One of two upright supports for a small tilting spindle head; it must let the head swing by hand, then lock it. From the pivot axis: the head's trunnion is 19.95 mm across and 10.5 long, and the base's top lies 65 below. The base has M5 clearance holes 49.5 behind and 20.5 ahead, and 4 mm dowels, 6 proud, 34.5 behind and 5.5 ahead. An 8 mm pin stands 5 out of the head, 30 below the pivot when level; this support must stop it at 16° nose down and 22° up.

An 80 mm flange swings with the head, its back 40.5 ahead of the pivot. Table screws leave 11 mm of thickness. The pair must hold at least 5 N m. Indoor use, some dust; 1,000 a year.

The support has to be bearing, clamp and stop in under 11 mm. I mill it from 10 mm aluminium. A 3 mm slit runs from the rear through the 20 mm bore and leaves a 10 mm web in front as the hinge. The clamp screw sits 53 mm behind the pivot, so the lever multiplies its force about three times at the bore.

That screw is M4: its 8 mm counterbore leaves 1 mm of wall on each side, while an M5's would break out. It engages 8 mm of thread below the slit.

The crown's 40 mm radius stays inside the flange's sweep, and the front edge, 32.5 ahead, clears the flange by 1.0 mm at full nose-down tilt. The stop is a blind arc, 8.4 wide and 5.5 deep, which leaves 4.5 mm of metal and keeps dust out. Its ends allow for the pin's side play, so the pin meets them at 16° and 22°.

The model, in build123d:

```python
"""Far cheek. The origin is on the pivot axis, halfway through the thickness; x runs ahead, y up and z toward the head."""

import math
from build123d import *

def sin(angle):
    return math.sin(math.radians(angle))


def cos(angle):
    return math.cos(math.radians(angle))


def tan(angle):
    return math.tan(math.radians(angle))


def polar(radius, angle):
    return radius * cos(angle), radius * sin(angle)


edge = 0.5  # chamfer on machined edges
PITCH = {3: 0.5, 4: 0.7, 5: 0.8, 6: 1, 8: 1.25}
CLEAR = {3: 3.4, 4: 4.5, 5: 5.5, 6: 6.6, 8: 9}
SINK = {3: 6.5, 4: 8, 5: 10, 6: 11}
tap_room = 3  # drilled beyond each thread
axis_height = 75
stand_front, stand_rear = 32.5, -61.5
base_thick = 10
cheek_thick = 10
cheek_foot = base_thick - axis_height
drum_radius = 40
shoulder_height, shoulder_fillet, cheek_corner = 18.5, 2.5, 1
pivot_d = 20
slit_width, slit_end = 3, 21
clamp_x, clamp_seat, clamp_thread = -53, 10.5, 13  # the seat's height above the pivot axis, the thread's depth below it
foot_screws_x, foot_thread = (-49.5, 20.5), 14
foot_dowels_x = (-34.5, 5.5)
dowel_d = 4
dowel_depth = 7
dowel_slip = dowel_d + 0.03
tilt_range = [-16, 22]  # nose up is positive; at the stops the flange is 1 or more clear of this support
stop_d = 8
stop_radius = 30
stop_slot_width, stop_slot_depth = stop_d + 0.4, 5.5


def half_section(points):
    """A turned piece's section, to revolve about z."""
    with BuildSketch(Plane.XZ) as section:
        Polygon(*points, align=None)
    return section.sketch


def drilled(d, depth, thread=0):
    """A blind hole from z = 0 down, with the drill's point. With thread, d is tapped so deep and the tap drill goes on."""
    r = (d - PITCH[d]) / 2 if thread else d / 2
    mouth = [(d / 2, 0), (d / 2, -thread), (r, -thread)] if thread else [(r, 0)]
    with BuildPart() as hole:
        revolve(half_section([(0, 0), *mouth, (r, -depth), (0, -depth - r / tan(70))]), Axis.Z)
    return hole.part


def tapped(d, thread):
    return drilled(d, thread + tap_room, thread)


def cheek_outline():
    crown_front = (stand_front, math.sqrt(drum_radius**2 - stand_front**2))
    crown_rear = (-math.sqrt(drum_radius**2 - shoulder_height**2), shoulder_height)
    with BuildSketch() as outline:
        with BuildLine():
            Polyline(crown_rear, (stand_rear, shoulder_height), (stand_rear, cheek_foot), (stand_front, cheek_foot), crown_front)
            ThreePointArc(crown_front, (0, drum_radius), crown_rear)
        make_face()
        fillet(outline.vertices().sort_by_distance(crown_rear)[0], shoulder_fillet)
        fillet(outline.vertices().sort_by_distance((stand_rear, shoulder_height))[0], cheek_corner)
    return outline.sketch


def stop_arc():
    """The middle line of the stop slot; its ends stand short by the pin's play, so that they meet the pin at the ends of the range."""
    play = math.degrees((stop_slot_width - stop_d) / 2 / stop_radius)
    low, high = tilt_range[0] + play - 90, tilt_range[1] - play - 90
    return [polar(stop_radius, angle) for angle in (low, (low + high) / 2, high)]


def stop_slot():
    with BuildSketch() as slot:
        with BuildLine(mode=Mode.PRIVATE) as middle:
            ThreePointArc(*stop_arc())
        SlotArc(middle.edge(), stop_slot_width)
    return slot.sketch


pocket = stop_slot()
depth = stop_slot_depth

with BuildPart() as cheek:
    extrude(cheek_outline(), cheek_thick / 2, both=True)
    Cylinder(pivot_d / 2, cheek_thick, mode=Mode.SUBTRACT)
    levels = cheek.edges().group_by(Axis.Z)
    chamfer(levels[0] + levels[-1], edge)
    with BuildSketch():
        SlotCenterPoint((stand_rear, 0), (slit_end, 0), slit_width)
    extrude(amount=cheek_thick, both=True, mode=Mode.SUBTRACT)
    extrude(Plane.XY.offset(cheek_thick / 2) * pocket, depth, dir=(0, 0, -1), mode=Mode.SUBTRACT)
    with Locations(Plane((clamp_x, shoulder_height, 0), z_dir=(0, 1, 0))):
        CounterBoreHole(CLEAR[4] / 2, SINK[4] / 2, shoulder_height - clamp_seat, shoulder_height)
    with Locations(Plane((clamp_x, 0, 0), z_dir=(0, 1, 0))):
        add(tapped(4, clamp_thread), mode=Mode.SUBTRACT)
    with Locations([Plane((x, cheek_foot, 0), z_dir=(0, -1, 0)) for x in foot_screws_x]):
        add(tapped(5, foot_thread), mode=Mode.SUBTRACT)
    with Locations([Plane((x, cheek_foot, 0), z_dir=(0, -1, 0)) for x in foot_dowels_x]):
        add(drilled(dowel_d - 0.2, dowel_depth + 1), mode=Mode.SUBTRACT)
        CounterSinkHole(dowel_slip / 2, dowel_d / 2 + 0.3, dowel_depth, 90)

result = cheek.part
```
